- Frame of a linear motor stage, bolted flat to a machine bed. Datum: middle of the length, underside; x along travel.
- End plates at x ±532: M5 at y ±62, z 6 and 26; Ø4 dowels at y ±25, z 8.
- Two rails, 15 wide, at y ±48, undersides at z 32; 18 M4 screws each, 60 apart.
- Magnet plates, 60 wide, 1,056 long in all, undersides at z 16; M4 at y ±25, 96 apart; two Ø4 dowels a plate at y 25.
- Machine bed: M5 from above or M6 from below, y ±61.5, 100 pitch; Ø5 dowels on the centreline.
- Encoder tape, 10 wide, upright at y −70, z 37.
- Switches and earth screw: M4 square nuts in the flanks, z 8.
- Carriage passes at z 55; keep below 50, and lower under what hangs from it: coil, within y ±29, down to z 26.1; guide blocks, y ±31 to ±65, to z 36.3; read head, from y −72 outward, to z 31; switch vane, from y −86.5 outward, to z 12; socket plate, from y 72.5 outward, to z 32, and from y 78.5 outward, to z 20.
- Loads: magnets pull track and carriage together with 900 N; end stops 4.3 kN.
- 600 a year.

Rails, magnet track and nut slots run along the whole frame, so one extruded section can hold them, and 600 a year pays for the die. 6063-T6 extrudes well in a section with hollows and T-slots.

Rail seats and magnet bed are milled, since the motor's air gap hangs on their heights. Each rail lies against a shoulder 3 high on its inner side, which sets it straight. Under each seat 10 mm of metal remains above a hollow. The rail threads run right through it, so chips fall out.

The tape needs a face at z 37, so a 2.5 mm wall rises to z 44, with a twin on the other side. Between wall and rail a gutter at z 31 takes the M5 heads in counterbores 6.5 deep; the M6 threads, 12 deep, lie midway between them. The underside has three dowel holes: round ones at x −500 and −400, and a slot at x 500. Give the bed two pins only, one for a round hole and one for the slot, and their distance needn't match exactly; pins in both round holes would have to. The T-slots have a 4.5 mouth and a 1.8 lip. A second pair runs at z 24.5.

CAD program (build123d, mm):

```python
"""Base."""

from build123d import *

PITCH = {3: 0.5, 4: 0.7, 5: 0.8, 6: 1.0}
TAP_DRILL = {3: 2.5, 4: 3.3, 5: 4.2, 6: 5.0}
CLEARANCE = {3: 3.4, 4: 4.5, 5: 5.5}
COUNTERBORE = {3: 6.0, 4: 8.0, 5: 9.5}
CHIP_PITCHES = 3  # a blind hole is drilled so many pitches past its thread
LEAD_IN, REAM_STOCK = 0.3, 0.2
LENGTH, WIDTH = 1084, 145
FLANK_Y = WIDTH / 2
END_T = 10
END_SCREWS = [(side * 62, z) for side in (-1, 1) for z in (6, 26)]
END_THREAD = 13
END_DOWELS = [(side * 25, 8) for side in (-1, 1)]
DOWEL_D = 4
DOWEL_IN_BASE = 7
DOWEL_PRESS = 0.03
BASE_L = LENGTH - 2 * END_T
FLANK_H, WALL_Y, WALL_T, WALL_H = 30, 70, 2.5, 44
SLOT_Z = (8, 24.5)  # T-slots for DIN 562 M4 nuts
SLOT_MOUTH = 4.5
SLOT_LIP, SLOT_H, SLOT_DEPTH = 1.8, 7.4, 5.2
GROOVE_Z, GROOVE_DEPTH = (12.5, 20), 1
GUTTER_Z, FLOOR_Z, BED_Z = 31, 17, 16
RAIL_Y, SEAT_Z, SEAT_W = 48, 32, 16
LEDGE_W, LEDGE_H = 3, 3  # the rail's reference shoulder
BED_PLAY = 0.1  # a side, round the track plates
CELL_Z, CELL_TOP, CELL_R = (4, 12), 22, 2  # hollows of the extrusion
FLOOR_CELL_Y, SEAT_CELL_Y = (5, 20), (30, 41.5, 54.5)
MOUNT_Y, MOUNT_PITCH, MOUNT_COUNT = 61.5, 100, 11
MOUNT_THREAD, MOUNT_BORE_DEPTH = 12, 6.5  # ISO 273 holes for M5 from above, and between them M6 threads from below
PIN_D, PIN_DEPTH = 5, 8  # H7 holes for the user's ISO 2338 dowels
PIN_X, PIN_SLOT_X, PIN_SLOT_L = (-500, -400), 500, 7
RAIL_W = 15
RAIL_PITCH = 60
RAIL_HOLES = 18
POLE = 12
TRACK_LONG, TRACK_SHORT = 24 * POLE, 16 * POLE
TRACK_W = 60
TRACK_SCREW_Y = 25
TRACK_SCREW_PITCH = 96
TRACK_THREAD = 7.5
TRACK_PIN_X = (-72, 66)
TRACK_PIN_HOLE, TRACK_PIN_DEPTH = 4.1, 4.5  # in the bed, loose round the track plates' dowels
TRACK_L = TRACK_SHORT + 3 * TRACK_LONG
SHORT_X = (TRACK_SHORT - TRACK_L) / 2
LONG_X = [TRACK_SHORT - TRACK_L / 2 + (k + 0.5) * TRACK_LONG for k in range(3)]
SCALE_W = 10
SCALE_Z = 37
RAIL_X = [(k - (RAIL_HOLES - 1) / 2) * RAIL_PITCH for k in range(RAIL_HOLES)]
MOUNT_X = [(k - MOUNT_COUNT // 2) * MOUNT_PITCH for k in range(MOUNT_COUNT)]
MOUNT_TAP_X = [x + MOUNT_PITCH / 2 for x in MOUNT_X[:-1]]
TRACK_PINS = [(x + pin, TRACK_SCREW_Y) for x in (SHORT_X, *LONG_X) for pin in TRACK_PIN_X]
TRACK_SCREW_X = [(k + 0.5) * TRACK_SCREW_PITCH - TRACK_L / 2 for k in range(TRACK_L // TRACK_SCREW_PITCH)]
SIDES = (-1, 1)
DOWN = (0, 0, -1)
HANGING = (Align.CENTER, Align.CENTER, Align.MAX)


def on(point, normal):
    """A place on a face, its z pointing out of the metal."""
    return Location(Plane(origin=point, x_dir=(0, 1, 0) if normal[0] else (1, 0, 0), z_dir=normal))


def bore(d, depth):
    Cylinder(d / 2, depth, align=HANGING, mode=Mode.SUBTRACT)


def drill_depth(size, thread):
    return thread + CHIP_PITCHES * PITCH[size]


def lead_in(d):
    Cone(d / 2, d / 2 + LEAD_IN, LEAD_IN, align=HANGING, mode=Mode.SUBTRACT)


def reamed(d, depth):
    """A blind dowel hole, drilled 1 past the reamer."""
    lead_in(d)
    bore(d, depth)
    bore(round(d) - REAM_STOCK, depth + 1)


def tapped(size, thread):
    """A blind tapped hole."""
    lead_in(size)
    bore(size, thread)
    bore(TAP_DRILL[size], drill_depth(size, thread))


def mirrored(half):
    """A whole outline from its right half; corners are (u, v) or (u, v, radius)."""
    return [*half, *[(-u, *rest) for u, *rest in reversed(half)]]


def outline(corners, plane=Plane.XY):
    """A face through the corners, rounded where a corner has a radius."""
    with BuildSketch(plane) as face:
        with BuildLine():
            Polyline([c[:2] for c in corners], close=True)
        make_face()
        for radius in {c[2] for c in corners if len(c) > 2}:
            spots = [Vector(*c[:2]) for c in corners if c[2:] == (radius,)]
            fillet([v for v in face.vertices() if any((Vector(v) - s).length < 1e-6 for s in spots)], radius)
    return face.sketch


def base_section(stock=0):
    """Outline and hollows across the base; stock is what the extrusion has on the faces that are milled."""
    r = 0.4

    def t_slot(z):
        lip, floor = FLANK_Y - SLOT_LIP, FLANK_Y - SLOT_DEPTH
        lower = [(FLANK_Y, SLOT_MOUTH), (lip, SLOT_MOUTH), (lip, SLOT_H), (floor, SLOT_H)]
        return [(y, z - h / 2, r) for y, h in lower] + [(y, z + h / 2, r) for y, h in reversed(lower)]

    ledge, bed = RAIL_Y - RAIL_W / 2, TRACK_W / 2 + BED_PLAY
    pad = [(WALL_Y, SCALE_Z - SCALE_W / 2 - 0.5), (WALL_Y + stock, SCALE_Z - SCALE_W / 2),
           (WALL_Y + stock, SCALE_Z + SCALE_W / 2), (WALL_Y, SCALE_Z + SCALE_W / 2 + 0.5)] if stock else []
    half = [(FLANK_Y, -stock), *t_slot(SLOT_Z[0]),
            (FLANK_Y, GROOVE_Z[0]), (FLANK_Y - GROOVE_DEPTH, GROOVE_Z[0] + GROOVE_DEPTH),
            (FLANK_Y - GROOVE_DEPTH, GROOVE_Z[1] - GROOVE_DEPTH), (FLANK_Y, GROOVE_Z[1]), *t_slot(SLOT_Z[1]),
            (FLANK_Y, FLANK_H, r), (WALL_Y, FLANK_H, r), *pad, (WALL_Y, WALL_H, r), (WALL_Y - WALL_T, WALL_H, r),
            (WALL_Y - WALL_T, GUTTER_Z, r), (ledge + SEAT_W, GUTTER_Z), (ledge + SEAT_W, SEAT_Z + stock),
            (ledge + stock, SEAT_Z + stock), (ledge + stock, SEAT_Z + LEDGE_H), (ledge - LEDGE_W, SEAT_Z + LEDGE_H, r),
            (ledge - LEDGE_W, FLOOR_Z, CELL_R), (bed - stock, FLOOR_Z), (bed - stock, BED_Z + stock)]
    (low, high), (a, b), (c, d, e) = CELL_Z, FLOOR_CELL_Y, SEAT_CELL_Y
    cells = [[(a, low), (b, low), (b, high), (a, high)], [(c, low), (e, low), (e, CELL_TOP), (d, CELL_TOP), (d, high), (c, high)]]
    return mirrored(half), [[(side * y, z, CELL_R) for y, z in cell[::side]] for cell in cells for side in SIDES]


rim, cells = base_section()
with BuildPart() as base:
    extrude(outline(rim, Plane.YZ), amount=BASE_L / 2, both=True)
    for cell in cells:
        extrude(outline(cell, Plane.YZ), amount=BASE_L / 2, both=True, mode=Mode.SUBTRACT)
    with Locations([(x, side * RAIL_Y, SEAT_Z) for x in RAIL_X for side in SIDES]):
        lead_in(4)
        bore(4, SEAT_Z - CELL_TOP)
    with Locations([(x, side * TRACK_SCREW_Y, BED_Z) for x in TRACK_SCREW_X for side in SIDES]):
        tapped(4, TRACK_THREAD)
    with Locations([(x, y, BED_Z) for x, y in TRACK_PINS]):
        lead_in(TRACK_PIN_HOLE)
        bore(TRACK_PIN_HOLE, TRACK_PIN_DEPTH)
    with Locations([(x, side * MOUNT_Y, GUTTER_Z) for x in MOUNT_X for side in SIDES]):
        bore(COUNTERBORE[5], MOUNT_BORE_DEPTH)
        bore(CLEARANCE[5], GUTTER_Z)
    with Locations([on((x, side * MOUNT_Y, 0), DOWN) for x in MOUNT_TAP_X for side in SIDES]):
        tapped(6, MOUNT_THREAD)
    with Locations([on((x, 0, 0), DOWN) for x in PIN_X]):
        reamed(PIN_D, PIN_DEPTH)
    with BuildSketch():
        with Locations((PIN_SLOT_X, 0)):
            SlotOverall(PIN_SLOT_L, PIN_D)
    extrude(amount=PIN_DEPTH, mode=Mode.SUBTRACT)
    with Locations([on((end * BASE_L / 2, y, z), (end, 0, 0)) for end in SIDES for y, z in END_SCREWS]):
        tapped(5, END_THREAD)
    with Locations([on((end * BASE_L / 2, y, z), (end, 0, 0)) for end in SIDES for y, z in END_DOWELS]):
        lead_in(DOWEL_D - DOWEL_PRESS)
        bore(DOWEL_D - DOWEL_PRESS, DOWEL_IN_BASE + 1)

result = base.part
```
